A sheet panel closes the space above a doorway and braces the frame, and this piece joins one of its side edges to the post; there are four in a frame, 2,400 a year. The post's seat and the panel's back meet at a right angle. From that corner and the height midway between the two crossbars, the post has two M6 threads 18 mm from the panel and 40 mm above and below the middle, while the panel's two M6 screws come from outside, 19.5 mm from the post's seat and 55 mm above and below. Room ends 80 mm above and below the middle and 55 mm from the post. A push on the frame puts 240 N of upward or downward shear through the joint, and the panel has to come off with a screwdriver from its own side. The two screws into the post also earth the piece, each through a toothed washer that must lie on a bare 12 mm pad.

The 240 N is shared by two screws on each face, 120 N apiece, so stiffness in handling counts for more than strength. A 2 mm DC01 angle is enough, 150 mm long to hold screws 110 mm apart inside the 160 mm of room.

The leg on the post is 30 mm with two 7 mm clearance holes. The other leg is 34 mm and carries the panel's threads. Two millimetres holds only two turns of M6, and the back is out of reach once the panel is on, so self-clinching nuts are pressed into 8.75 mm holes. Their centres lie 14.5 mm from the free edge and 20 mm from the ends, which leaves metal to grip them.

The blank is laser cut and bent, the nuts go in bare, and powder coating follows with the threads plugged and a 12 mm pad masked round each 7 mm hole, on the face away from the post, where the toothed washers bite.

CAD program (CadQuery, mm):

```python
"""Vertical bracket, drawn lying down: x runs from the post's seat, y along the post from mid-height, z inward from the panel's back."""

import cadquery as cq

TUBE = 80
GAUGE = (-22.5, 22.5)  # two rows of fixings on a tube's face
CLEAR = {4: 4.5, 6: 7, 8: 9}
NUT_HEAD = 0.5
CLINCH_HOLE = 8.75
SEAT = TUBE / 2 + NUT_HEAD  # what is screwed to a tube bears on its nuts' heads
CAP_SIDE = (-55, 55)
CAP_INSET = 19.5  # from a bracket's back to its clinch nuts
RAIL_T, RAIL_LEG, RAIL_FOOT = 2, 30, 34
JAMB_L, JAMB_HOLES = 150, (-40, 40)  # it leaves room to lift the lower crossbar out
CORNER = 4


def grid(xs, ys):
    return [(x, y) for x in xs for y in ys]


JAMB_LEG_HOLES, JAMB_CLINCH = grid(JAMB_HOLES, [SEAT - GAUGE[1]]), grid([CAP_INSET], CAP_SIDE)
t = RAIL_T
width = JAMB_L
leg = RAIL_LEG
foot = RAIL_FOOT
corner = CORNER
leg_holes = JAMB_LEG_HOLES
foot_holes = JAMB_CLINCH
foot_d = CLINCH_HOLE
leg_d = CLEAR[6]

sheet = (
    cq.Workplane("XZ")
    .moveTo(2 * t, 0)
    .lineTo(foot, 0)
    .lineTo(foot, t)
    .lineTo(2 * t, t)
    .tangentArcPoint((t, 2 * t), relative=False)
    .lineTo(t, leg)
    .lineTo(0, leg)
    .lineTo(0, 2 * t)
    .tangentArcPoint((2 * t, 0), relative=False)
    .close()
    .extrude(width / 2, both=True)
)
sheet = sheet.edges("|Z").edges(">X").fillet(corner)
sheet = sheet.edges("|X").edges(">Z").fillet(corner)
sheet = sheet.cut(cq.Workplane("YZ").pushPoints(leg_holes).circle(leg_d / 2).extrude(t))
sheet = sheet.cut(cq.Workplane("XY").pushPoints(foot_holes).circle(foot_d / 2).extrude(t))

result = sheet
```
